A single central screw presses a clamp bar onto up to four syringe barrels in a laboratory pump, and lifts the bar again so that it can swing aside. It runs in a blind M6 thread 25.5 mm deep in an aluminium block; above the thread's mouth the bar's underside works from 1 mm, on 6 mm barrels, to 14 mm, on 18 mm barrels, and rises to 15.5 mm for loading. The bar is 10 mm thick, with a 6.2 mm hole and a 10 mm counterbore 3 mm deep underneath, and a hand knob with an M5 thread 10.5 mm deep sits on top and turns with the screw at about 0.25 N m. One outer barrel may be clamped alone, 62 mm to the side, which bends the screw; 400 are needed a year, and ethanol is wiped over them.

Bending decides the material. With one outer barrel clamped alone, the bar tips and loads the stud sideways to an estimated 340 MPa, still to be tested. Annealed stainless steel would yield there, so the stud is turned from tempered 42CrMo4, with black zinc plating against rust.

The M6 end is 24 mm long. With the bar fully raised, 8.5 mm still sits in the aluminium, and with the bar right down the tip stays 1.5 mm off the end of the thread.

A collar 9 mm across and 3 mm high fits the bar's counterbore and lifts the bar as the stud is unscrewed. Above it a 6 mm neck guides the bar. Collar and neck together measure 10.2 mm against the bar's 10 mm, so 0.2 mm of play lets the bar swing freely under the knob.

The M5 end is 9 mm long, and the knob seats on the shoulder below it. Both threads end in run-out grooves, so the tool can leave cleanly before the shoulders.

CAD program (build123d, mm):

```python
"""Clamp stud."""

from build123d import *

BAR_T = 10
BAR_PLAY = 0.2
STUD_L = 24
STUD_NECK = 6
STUD_COLLAR = 9
STUD_COLLAR_T = 3
STUD_TIP = 9
CHAMFER = 0.4
RELIEF = {4: (3, 1.6), 5: (3.9, 1.6), 6: (4.6, 2), 8: (6.6, 2)}
UP = (Align.CENTER, Align.CENTER, Align.MIN)


def threaded(d, length):
    return [(d, length - RELIEF[d][1]), RELIEF[d]]


STUD_STEPS = [*threaded(6, STUD_L), (STUD_COLLAR, STUD_COLLAR_T), (STUD_NECK, BAR_T + BAR_PLAY - STUD_COLLAR_T), *threaded(5, STUD_TIP)[::-1]]
steps = STUD_STEPS
start = -STUD_L
chamfers = CHAMFER

with BuildPart() as shaft:
    for d, length in steps:
        with Locations((0, 0, start)):
            Cylinder(d / 2, length, align=UP)
        start += length
    ends = shaft.edges().filter_by(GeomType.CIRCLE).group_by(Axis.Z)
    chamfer(ends[0] + ends[-1], chamfers)

result = shaft.part
```
